A hydraulic rod must be joined to a swinging tine, and the five tines of a grab should all close at the same moment. This end fitting gives the joint and the adjustment.

Zero is the centre of the joint's pin, which is 3.96 mm across. The fitting works between two bushes that stand 6 mm apart. The rod comes from above. Its shoulder lies 6.5 mm from the pin's centre, and below it the rod has an M3 stud, 4.3 mm long, with no thread on the first 1.3 mm. We want up to 1 mm of lengthening at assembly.

The rod pushes with 157 N and pulls with 132 N while the joint turns. Water and grit are normal. 1,500 a year.

A ball with a neck can be turned in one go from bar, then milled flat on both sides. It is free-cutting steel, nickel-plated against rust.

The flats are 5.2 mm apart, so 0.4 mm stays free at each bush. The ball's radius is 4.7 mm, which leaves 1.9 mm of steel round the 4 mm hole at the flats, and more in the middle. The neck is 4.8 mm across; round its M3 thread 11 mm² remains, and 132 N makes 12 MPa.

The thread runs from the neck's face right into the pin hole. Screwed home, the stud ends 0.2 mm short of the pin's hole. Backed off by 1 mm, it still engages over 3 mm, because the rod's plain relief moves out first. Thread lock then fixes the setting.

CAD program (CadQuery, mm):

```python
"""Rod eye. Before its thread lock cures, it can be backed off the rod by up to a millimetre, so that the five tips close evenly."""

from math import cos, radians, sin, sqrt
import cadquery as cq

PIN_D = 4
EYE_R = 4.7
EYE_T = 5.2
EYE_NECK = 6.5


def polar(centre, radius, angle):
    """A point on a circle."""
    a = radians(angle)
    return centre[0] + radius * cos(a), centre[1] + radius * sin(a)


EYE_NECK_D, EYE_NECK_L, EYE_CONE, EYE_POLE_D = 4.8, 1.6, 38, 3
EYE_POLE = -sqrt(EYE_R ** 2 - (EYE_POLE_D / 2) ** 2)

result = (
    cq.Workplane("XZ")
    .moveTo(EYE_POLE_D / 2, EYE_POLE)
    .lineTo(0, EYE_POLE)
    .lineTo(0, EYE_NECK)
    .lineTo(EYE_NECK_D / 2, EYE_NECK)
    .lineTo(EYE_NECK_D / 2, EYE_NECK - EYE_NECK_L)
    .lineTo(*polar((0, 0), EYE_R, EYE_CONE))
    .threePointArc((EYE_R, 0), (EYE_POLE_D / 2, EYE_POLE))
    .close()
    .revolve(360, (0, 0), (0, 1))
    .intersect(cq.Workplane("XY").box(4 * EYE_R, EYE_T, 4 * EYE_R))
    .cut(cq.Workplane("XZ").circle(PIN_D / 2).extrude(EYE_T, both=True))
    .cut(cq.Workplane("XY", origin=(0, 0, EYE_NECK)).circle(3 / 2).extrude(-EYE_NECK))  # M3
)
```
